For a child's two-stick transmitter, design the rear shell, 200,000 a year. Origin between the sticks at the seam, x right, y toward the aerial, z toward the face, in mm. The front shell's outline, 108 wide, must be matched; its screw bosses stand at (±43.5, -31) and (±33.5, 20.3) and take 2.3 x 8 mm tapping screws from behind; round each screw a spigot, 3.8 mm across, stands 0.7 mm past the seam and locates the shells. Two AA cells, 14.5 x 50.5 at most, lie side by side with contacts at their ends. They are changed through a 76 x 32.4 door with captive screws at (±34, 0), opened only with a tool; these are 2.3 x 11 mm tapping screws whose thread is 4.6 mm long and begins 6.4 mm from the top of the head. A circuit board lies at z 0.4, screwed at (3.2, 18) and (0, -18); its keys, 5 mm either side of each stick's middle at x ±32.5, are pressed with at least 1.6 N. The sticks rock on 3 mm trunnions at z 8.2, 7 mm either side of their middles, the left one fore and aft, the right one sideways. At each trunnion the board has a slot, 6.8 mm across the trunnion's axis and 2.8 along it, and the front shell has a half-round seat that holds the trunnion down. Small hands must hold it.

The cells set the depth. Lying across the handset behind the board, they need a bay 57 x 29.6 x 14.6 mm, which puts the shell's back at z -20 and leaves about 3 mm between the bay's roof and the board for solder joints. The bay is a closed box opening only to the rear, so cells and electronics stay apart; slots in its roof let the contacts' tags through. A toy with changeable cells must show how they go in, and these two lie opposite ways, which a bare bay wouldn't tell. So each cell's outline, its + and - and "1.5 V" are sunk 0.3 mm into the bay's roof, which keeps 1.1 mm behind them, and read from behind with the aerial up: the cell nearer the aerial has its plus end toward -x, the other toward +x. The outlines are seven eighths of full size, as full ones would run into the rounded edge of the bay's ceiling.

ABS, moulded with 1.5 mm walls and parted at the seam, with the cavity forming the bay and the four screw wells. The wells are deep, with a 2.2 mm seat near the seam, so that 8 mm screws reach the front shell.

Ribs rise to the board under the keys, which would otherwise bend it at each press. Blades with half-round ends carry the sticks' trunnions. The door sits 1.5 mm deep, flush with the back, and a notch at one end lets a fingernail lift it.

The model, in CadQuery:

```python
"""Handset back."""

from math import radians, tan
import cadquery as cq

UP = (0, 0, 1)
DOWN = (0, 0, -1)
SIDES = (-1, 1)
WALL, DRAFT, LEAST_DRAFT = 1.5, 1, 0.7
PILOT = 1.8
CLEARANCE = 2.5
BOSS_D = 4.6
HEAD_ROOM = 4.9
SPIGOT_L, SEAT_T = 0.7, 2.2  # locating spigots, and the floor under a screw's head
CORNER_R, ROOM_R, ROOT_R = WALL / 2, 1.2, 0.5  # inside corners of walls, upright edges of the bay's box, edge of the bay's ceiling


def winding(points):
    return 1 if sum(a[0] * b[1] - b[0] * a[1] for a, b in zip(points, points[1:] + points[:1])) > 0 else -1


def outline(points, z, r=0):
    """The wire of a polygon at a level, whose corners have the radius r."""
    wire = cq.Wire.makePolygon([cq.Vector(x, y, z) for x, y in points[::winding(points)]], close=True)
    return wire.fillet2D(r, wire.Vertices()) if r else wire


def oblong(u0, u1, v0, v1):
    return [(u0, v0), (u1, v0), (u1, v1), (u0, v1)]


def symmetric(half, axis=0):
    """Completes an outline by its mirror image about the first or second axis."""
    image = [(u, -v) if axis == 0 else (-u, v) for u, v in reversed(half) if (v, u)[axis]]
    return [*half, *image]


def inset(points, by):
    """The polygon that lies a distance inside another."""
    turn, corners = winding(points), []
    for before, corner, after in zip(points[-1:] + points[:-1], points, points[1:] + points[:1]):
        m, n = (cq.Vector(a[1] - b[1], b[0] - a[0], 0).normalized() * turn for a, b in ((before, corner), (corner, after)))
        step = (m + n) * (by / (1 + m.dot(n)))
        corners.append((corner[0] + step.x, corner[1] + step.y))
    return corners


def pad(points, start, end, r=0, draft=DRAFT):
    """Extrudes a polygon from one level to another; it narrows on the way by the draft."""
    return cq.Workplane(obj=outline(points, start, r)).toPending().extrude(end - start, taper=draft)


def block(points, start, end, edge, r=0):
    """A drafted block that reaches down; its far edges are chamfered, or rounded if its corners have a radius."""
    rim = outline(points, start, r)
    far = rim.offset2D((end - start) * tan(radians(DRAFT)), "intersection")[0].translate(cq.Vector(0, 0, end - start))
    edges = cq.Workplane(obj=cq.Solid.makeLoft([rim, far])).faces("<Z").edges()
    return edges.fillet(edge) if r else edges.chamfer(edge)


def cones(places, way, d, length, draft=LEAST_DRAFT, tip=None):
    """Round bosses, pegs or holes that narrow along way."""
    tip = d - 2 * length * tan(radians(draft)) if tip is None else tip
    way = cq.Vector(way)
    return cq.Workplane().newObject([
        cq.Solid.makeCone(d / 2, tip / 2, length, cq.Vector(p), way) if tip != d else cq.Solid.makeCylinder(d / 2, length, cq.Vector(p), way)
        for p in places
    ])


def holes(places, way, d, depth, lead=0.3, draft=0):
    """Cored holes with a lead-in; d is their size half way down."""
    d += depth * tan(radians(draft))
    return cones(places, way, d, depth, draft).add(cones(places, way, d + 2 * lead, lead, tip=d))


def pilots(places, way, depth):
    return holes(places, way, PILOT, depth, lead=0.2, draft=LEAST_DRAFT)


def screw_wells(body, places, way, height):
    """Hollow columns that take the front shell's spigot on one side and the screw's head on the other."""
    way = cq.Vector(way)
    against, tops = way * -1, [cq.Vector(p) + way * height for p in places]
    columns = cones([top + against * 0.5 for top in tops], against, HEAD_ROOM + 2.6, height - 0.5)
    for_heads = cones([top + way for top in tops], against, HEAD_ROOM + 0.3, height + 1 - SEAT_T)
    for_spigots = cones(places, way, 4, SPIGOT_L + 0.1, tip=3.6)
    return body.union(columns).cut(for_heads.add(for_spigots).add(cones(places, way, CLEARANCE, SEAT_T, draft=0)))


def spot(place, x, y, z=0):
    """A point given in the coordinates of something that is placed."""
    return (place * cq.Location(cq.Vector(x, y, z))).toTuple()[0]


HANDSET = symmetric([(25.5, -23), (31, -36), (43, -48), (52.6, -37), (54, -20), (51, 9), (34.5, 29), (25.5, 23)], 1)
CREST, CHIN = symmetric([(7.5, 8), (10.8, 26), (9.4, 28)], 1), symmetric([(9, -28.6), (18.5, -21.5), (14, -2), (8, 3)], 1)
BACK_Z = -20
STICK_X = 32.5
STICK_Z = 8.2
TRUNNION_D = 3
TRUNNION_AT = 7
STICK_REACH = 5
SENDER_Z = 0.4
AERIAL_EYE = 3.2
SENDER_SCREWS = [(AERIAL_EYE, 18), (0, -18)]
STICKS = [cq.Location((-STICK_X, 0, STICK_Z), (0, 0, 90)), cq.Location((STICK_X, 0, STICK_Z), (0, 0, 0))]  # each rocks about its own y
CELL_BAY = (28.5, 14.8)
CELL_BAY_Z = (BACK_Z + WALL, -3.9)
CONTACT_T = 0.4
CELL_Y, MARK_DEPTH = 7.3, 0.3  # the cells' middles, and the marks that show how they go in
CELL_MARK = symmetric([(-22, 6.3), (21, 6.3), (21, 2.4), (22, 2.4)])  # a cell at seven eighths of its size, plus end toward +u
VOLTAGE_MARK = [  # 1.5 V
    [(-5.5, -2.5), (-4.7, -2.5), (-4.7, 2.5), (-5.5, 2.5), (-6.4, 1.8), (-6.4, 0.9), (-5.5, 1.5)],
    oblong(-3.9, -3.1, -2.5, -1.7),
    [(-2.3, -2.5), (0.7, -2.5), (0.7, 0.4), (-1.5, 0.4), (-1.5, 1.7), (0.7, 1.7), (0.7, 2.5), (-2.3, 2.5), (-2.3, -0.4), (-0.1, -0.4), (-0.1, -1.7), (-2.3, -1.7)],
    [(3.8, -2.5), (4.8, -2.5), (6.3, 2.5), (5.4, 2.5), (4.3, -1.2), (3.2, 2.5), (2.3, 2.5)],
]
HANDSET_SCREWS = [(s * x, y) for x, y in ((43.5, -31), (33.5, 20.3)) for s in SIDES]
CELL_DOOR, CELL_DOOR_SCREWS = oblong(-38, 38, -16.2, 16.2), [(s * 34, 0) for s in SIDES]
NAIL_NOTCH = oblong(CELL_DOOR[0][0] - 1.5, CELL_DOOR[0][0] + 2, -5, 5)  # in the shell: a fingernail lifts the door here, and the door's gate vestige stands free
SUNK_L = 11
SUNK_THREAD = 4.6
TAG_Y, TAG_W = 13, 2.4  # the contacts' tags come up beside the board, in view and well away from the keys' pins
KEY_RIBS = [(-1, -STICK_REACH, STICK_X + 2), (-1, STICK_REACH, STICK_X + 2), (1, 0, STICK_X + STICK_REACH + 1.5)]  # they bear the board under the keys: end, y, reach


def trunnion_seats(body, root):
    """Blades that reach from a shell to the sticks' axes, hollowed to the trunnions."""
    for place in STICKS:
        for s in SIDES:
            blade = pad(oblong(-3.1, 3.1, s * TRUNNION_AT - 1.1, s * TRUNNION_AT + 1.1), root(spot(place, 0, s * TRUNNION_AT)) - STICK_Z, 0, draft=LEAST_DRAFT)
            body = body.union(cq.Workplane(obj=blade.val().moved(place)))
    for place in STICKS:
        trunnion = cones([(0, -TRUNNION_AT - 2, 0)], (0, 1, 0), TRUNNION_D + 0.2, 2 * TRUNNION_AT + 4, draft=0)
        body = body.cut(cq.Workplane(obj=trunnion.val().moved(place)))
    return body


(long, wide), (floor, roof) = CELL_BAY, CELL_BAY_Z
bay = oblong(-long - 0.15, long + 0.15, -wide - 0.15, wide + 0.15)

back = block(HANDSET, 0, BACK_Z, 4, r=6)
for bulge in (CREST, CHIN):
    back = back.union(block(bulge, 0, -9, 1))
back = back.cut(block(inset(HANDSET, WALL), 0, BACK_Z + WALL, 2.5, r=4.5))
for bulge in (CREST, CHIN):
    back = back.cut(block(inset(bulge, WALL), 0, WALL - 9, 0.3))
back = (
    back.union(pad(inset(CELL_DOOR, -1.4), floor - 0.5, floor + WALL, r=2))
    .union(pad(inset(NAIL_NOTCH, -1.4), floor - 0.5, floor + WALL, r=1.5, draft=0))
    .union(pad(inset(bay, -WALL), floor, roof + 1.4, r=ROOM_R, draft=LEAST_DRAFT))
)

# inside corners: the foot of the door's frame, the foot of the bay's box, and the frame's corners beside the nail notch
frame_foot = cq.selectors.BoxSelector((-42, -17.8, floor - 0.1), (42, 17.8, floor + 0.1), boundingbox=True)
box_foot = cq.selectors.BoxSelector((-30.3, -16.6, floor + WALL - 0.1), (30.3, 16.6, floor + WALL + 0.1), boundingbox=True)
notch_corners = cq.selectors.BoxSelector((-39.393, -6.5, floor + 0.5), (-39.36, 6.5, floor + 1))
back = back.edges(frame_foot + box_foot + notch_corners).fillet(CORNER_R)

back = back.union(cones([(x, y, floor) for x, y in CELL_DOOR_SCREWS], UP, BOSS_D + 0.4, SUNK_L + 0.5))
back = back.union(cones([(x, y, floor - 0.3) for x, y in SENDER_SCREWS], UP, BOSS_D + 0.5, SENDER_Z - floor + 0.3))
back = trunnion_seats(back, lambda at: roof + 1.2 if abs(at[0]) < long else floor - 0.3)
for end, y, reach in KEY_RIBS:
    back = back.union(pad(oblong(end * (long + 0.8), end * reach, y - 0.8, y + 0.8), floor - 0.3, SENDER_Z, draft=LEAST_DRAFT))
back = (
    back.cut(pad(inset(CELL_DOOR, -0.15), BACK_Z, floor, r=1.2))
    .cut(pad(NAIL_NOTCH, BACK_Z, floor, r=0.8, draft=0))
    .cut(pad(bay, floor, roof, r=0.8, draft=LEAST_DRAFT).faces(">Z").edges().fillet(ROOT_R))
)

# slots for the contacts' tags
for end in SIDES:
    for y in (-TAG_Y, TAG_Y):
        slot = oblong(end * long, end * (long - CONTACT_T - 0.6), y - TAG_W / 2 + 0.02, y + TAG_W / 2 - 0.02)
        back = back.cut(pad(slot, roof - 3, roof + 1.4, draft=0))

# the cells' marks, sunk into the bay's roof
from_behind = cq.Plane(origin=(0, 0, roof), xDir=(-1, 0, 0), normal=DOWN)
for s in SIDES:
    cell = [(s * u, s * CELL_Y + v) for u, v in CELL_MARK]
    marks = cq.Workplane(from_behind).polyline(cell).close().polyline(inset(cell, 0.6)).close().extrude(-MARK_DEPTH)
    signs = [oblong(-18, -13, -0.4, 0.4), oblong(13, 18, -0.4, 0.4), oblong(s * 15.5 - 0.4, s * 15.5 + 0.4, -2.5, 2.5)]  # the upright makes the plus
    for mark in signs + VOLTAGE_MARK:
        marks = marks.union(cq.Workplane(from_behind).polyline([(u, s * CELL_Y + v) for u, v in mark]).close().extrude(-MARK_DEPTH))
    back = back.cut(marks)

back = back.cut(holes([(x, y, floor) for x, y in CELL_DOOR_SCREWS], UP, CLEARANCE + 0.1, SUNK_THREAD + 0.1, draft=LEAST_DRAFT))
back = back.cut(pilots([(x, y, floor + SUNK_THREAD + 0.1) for x, y in CELL_DOOR_SCREWS], UP, SUNK_L - WALL - SUNK_THREAD + 0.6))
back = back.cut(pilots([(x, y, SENDER_Z) for x, y in SENDER_SCREWS], DOWN, 9))
back = screw_wells(back, [(x, y, 0) for x, y in HANDSET_SCREWS], DOWN, -BACK_Z)

result = back
```
